An encoder at the back of each ankle drive in a walking robot has to read the angle of the output at the front. Your part links the two through the middle of the drive, and keeps the gears' grease out of the bore.

Zero is a shoulder in the output flange, rearward positive. In front of it is a recess 22 mm across and 1.5 mm deep; behind it the flange's bore is 18.00 mm as far as 14. From 24 to 74.5 the rotor's shaft spins round your part at up to 3,650 rpm, with a 19 mm bore. At its end, from 70.5 to 74.5, sits a bearing of 17 × 23 × 4 mm. The encoder's target, 17 mm bore, follows up to 79.5. An M17 × 0.5 nut in its recess, 2.5 mm thick, clamps it. A rubber plug of 15 × 8 mm closes your part's bore at the front.

There is no load but the target's own. Eight a year.

The part only has to stay straight and turn with the flange, so a thin tube of 6061 aluminium is enough, turned and drilled from bar.

The tube goes in from the front, so the diameters step down toward the back; bearing, target and nut go on from behind. A head of 21 × 1.5 mm sinks flush into the recess. The next 10 mm are 18.05 mm across and press into the flange, which holds the angle and seals the joint. Then the tube is 17.8 mm, which slides through the flange's bore and leaves 0.6 mm to the spinning shaft.

The last 9 mm are one journal of 16.99 mm for both bearing and target, so the target runs true to the bearing. Its end is threaded for 3 mm. With the nut off, the tube draws out forward. The bore is 15 mm throughout and leaves 1 mm of wall at the journal.

The part in build123d (millimetres):

```python
"""Ankle cable tube. z points forward here; the flange's shoulder, the brief's zero, lies at z = 7.5."""

from dataclasses import dataclass
from build123d import *

LEAD_IN = 0.4  # chamfer on seats, spigots and shaft ends
GRIP = 0.05  # a press fit's interference, on the shaft
SEAT = 0.01  # taken off the journal, so that bearing and target slide on
SUN_TEETH, WHEEL_TEETH, PLANETS = 30, 24, 3  # a 3K compound planetary train
FIXED_TEETH = SUN_TEETH + 2 * WHEEL_TEETH
FLOAT = 0.5  # end play between parts that turn past each other
ROLLER_SECTION = 8
ROLLER_SHOULDER = 2.5
WEB_T = 3
SHIELD_T = 3
FLANGE_SPIGOT = 2
CARRIER_T = 4
CARRIER_RIM = 7
POST_SPREAD = 10
HUB_SEAT_L = 11
TUBE_BEARING = (17, 23, 4)  # 6703, in the sun shaft's end: it centres the cable tube beside the output encoder's target
TUBE_D = 18
TUBE_BORE = 15
TUBE_TOP = 9
TUBE_HEAD = (21, 1.5)
WINDING_H = 4
ENCODER_H = 5
OUTPUT_ENCODER_H = 4
BOARD_T = 1.6
BOARD_GAP = 2
SOCKET = (15.5, 18, 8.3)


@dataclass(frozen=True)
class Gearing:
    """One size of reducer, with its output bearing and flange."""

    name: str
    module: float
    pinion_teeth: int
    pinion_w: float
    wheel_w: float
    shank_d: float
    roller_bore: float
    ring_d: float
    nose_d: float
    face: float
    link_screw: int
    link_circle: tuple
    flange_screw: int
    flange_circle: tuple
    nose_circle: tuple
    dowel_circle: tuple
    flange_dowels: tuple
    link_dowels: tuple
    retainer_t: float = 3
    hollow: tuple = ()  # a pocket in the flange's back: its diameter, and the height of its floor

    output_teeth = property(lambda g: SUN_TEETH + WHEEL_TEETH + g.pinion_teeth)
    carrier_ratio = property(lambda g: 1 / (1 - FIXED_TEETH * g.pinion_teeth / (WHEEL_TEETH * g.output_teeth)))
    planet_ratio = property(lambda g: -g.carrier_ratio * FIXED_TEETH / WHEEL_TEETH)
    ratio = property(lambda g: g.carrier_ratio * (1 + FIXED_TEETH / SUN_TEETH))  # 19.2 to 1 with pinions of 18 teeth, 40 to 1 with 21
    sun_d = property(lambda g: g.module * (SUN_TEETH + 2))
    orbit = property(lambda g: g.module * (SUN_TEETH + WHEEL_TEETH) / 2)
    carrier_r = property(lambda g: g.orbit + CARRIER_RIM)
    roller_od = property(lambda g: g.roller_bore + 2 * ROLLER_SECTION)
    retainer_bore = property(lambda g: g.roller_od - 2 * ROLLER_SHOULDER)
    web_bore = property(lambda g: g.ring_d - 20)
    carrier_front = property(lambda g: -FLANGE_SPIGOT - FLOAT)
    planet_front = property(lambda g: g.carrier_front - CARRIER_T - FLOAT)
    planet_step = property(lambda g: g.planet_front - g.pinion_w)
    planet_back = property(lambda g: g.planet_step - g.wheel_w)
    web_front = property(lambda g: g.planet_back - FLOAT)
    web_back = property(lambda g: g.web_front - WEB_T)
    sun_back = property(lambda g: g.web_front - FLOAT)
    hub_back = property(lambda g: g.sun_back - HUB_SEAT_L)
    pin_circle = property(lambda g: (2 * g.orbit, PLANETS, 0))
    post_screws = property(lambda g: (2 * g.orbit, PLANETS, 180 / PLANETS + POST_SPREAD))
    post_dowels = property(lambda g: (2 * g.orbit, PLANETS, 180 / PLANETS - POST_SPREAD))


@dataclass(frozen=True)
class Drive:
    """A frameless motor behind one of the reducers. Torques are at the output, in N m; speed in degrees a second."""

    name: str
    gear: Gearing
    stator_d: float
    stack: float
    gap_d: float
    rotor_bore: float
    slots: int
    outer_d: float
    back_screw: int
    back_circle: tuple
    rated: float
    peak: float
    speed: float
    can_end: float = 0  # where the end shield's rim ends, if it goes on as a can round the board
    wall: float = 4  # round the stator, between the ribs
    guide_x: float = 0  # how far outside their pads the motor's leads pass the end shield

    stack_front = property(lambda d: d.gear.web_back - 1 - WINDING_H)
    stack_back = property(lambda d: d.stack_front - d.stack)
    back = property(lambda d: d.stack_back - WINDING_H - 1.5)
    shield_back = property(lambda d: d.back - SHIELD_T)
    board = property(lambda d: d.shield_back - BOARD_GAP)
    shaft_end = property(lambda d: d.shield_back - ENCODER_H)
    tube_end = property(lambda d: d.shaft_end - 1 - OUTPUT_ENCODER_H)
    board_top = property(lambda d: d.board - BOARD_T)
    socket = property(lambda d: d.board_top - SOCKET[2] / 2)


SMALL = Gearing("Small", module=1, pinion_teeth=18, pinion_w=9, wheel_w=7, shank_d=15, roller_bore=90, ring_d=97, nose_d=124, face=6, link_screw=5, link_circle=(60, 6, 30),
                flange_screw=4, flange_circle=(82, 6, 0), nose_circle=(115, 8, 22.5), dowel_circle=(89, 2, 90), flange_dowels=(82, 2, 30), link_dowels=(50, 2, 0))
ANKLE = Drive("Ankle", SMALL, stator_d=110, stack=22, gap_d=84, rotor_bore=72, slots=24, outer_d=124, back_screw=3, back_circle=(117, 6, 30),
              rated=57, peak=176, speed=1140)


def turned(outside, inside=(), lead=LEAD_IN, mode=Mode.ADD, at=Location()):
    """A stepped round body about z. Steps are (diameter, from, to), listed from the top down; outer corners are chamfered."""
    bore = inside or [(0, outside[0][1], outside[-1][2])]
    path = [(d / 2, z) for d, a, b in outside for z in (a, b)] + [(d / 2, z) for d, a, b in bore[::-1] for z in (b, a)]
    outline = []
    for before, corner, after in zip(path[-1:] + path, path, path[1:] + path):
        come, go = Vector(corner) - Vector(before), Vector(after) - Vector(corner)
        if lead and corner[0] and come.cross(go).Z < 0 and min(come.length, go.length) > 2.4 * lead:
            outline += [Vector(corner) - come.normalized() * lead, Vector(corner) + go.normalized() * lead]
        else:
            outline.append(Vector(corner))
    with BuildSketch(Plane.XZ) as section:
        Polygon(*outline[::-1], align=None)
    revolve(at * section.sketch, Axis.Z.located(at), mode=mode)


d = ANKLE

neck, free, shoulder = TUBE_TOP - TUBE_HEAD[1], d.gear.carrier_front, d.shaft_end + TUBE_BEARING[2]
with BuildPart() as tube:
    turned([(TUBE_HEAD[0], TUBE_TOP, neck), (TUBE_D + GRIP, neck, free), (TUBE_D - 0.2, free, shoulder), (TUBE_BEARING[0] - SEAT, shoulder, d.tube_end)],
           [(TUBE_BORE, TUBE_TOP, d.tube_end)], lead=0.3)

result = tube.part
```
